On top of a sewer crawler sits a gas filling valve with a flat head, 18 mm across and 1.5 mm high, which must be shielded from knocks and scraping. The valve stands in the middle of a flat aluminium pad 46 mm square. A folding camera arm comes down to 5 mm above that pad. The valve does its own sealing, and crews uncover it now and then to refill the housing, in the van, with wet hands and simple tools. 300 a year are wanted, for use in sewage.

Only a low shield is needed, not a seal. I turn a disc 46 mm across, as wide as the pad, from aluminium bar and anodise it black. A moulded cap would need a tool that 300 small parts a year hardly repay.

The rim is 1.8 mm thick, and the middle rises to 3.5 mm with a sloping edge, so that things slide over it. That leaves at least 1.5 mm under the folded arm. The back has a pocket 19 mm across and 1.8 mm deep, which clears the valve's head by 0.3 mm above and 0.5 mm all round. A knock therefore goes into the pad and not into the valve. A 2.5 mm hole in the middle keeps the pocket open to the outside.

Two M3 button screws, 39 mm apart, hold the cap on the thin rim, where a countersunk head would not fit. Their heads stay level with the raised middle.

The part in CadQuery (millimetres):

```python
"""Port cap."""

import cadquery as cq

SIDES = (-1, 1)
CLEAR = 3.4  # for M3 button screws

cap = (
    cq.Workplane("XZ")
    .polyline([
        (19 / 2, 0),
        (46 / 2, 0),
        (46 / 2, 1.8 - 0.5),
        (46 / 2 - 0.5, 1.8),
        (25.5 / 2, 1.8),
        (21 / 2, 3.5),
        (2.5 / 2, 3.5),
        (2.5 / 2, 1.8),
        (19 / 2, 1.8),
    ])
    .close()
    .revolve(360, (0, 0), (0, 1))
    .faces("<Z")
    .workplane(origin=(0, 0, 0))
    .pushPoints([(s * 19.5, 0) for s in SIDES])
    .hole(CLEAR)
)

result = cap
```
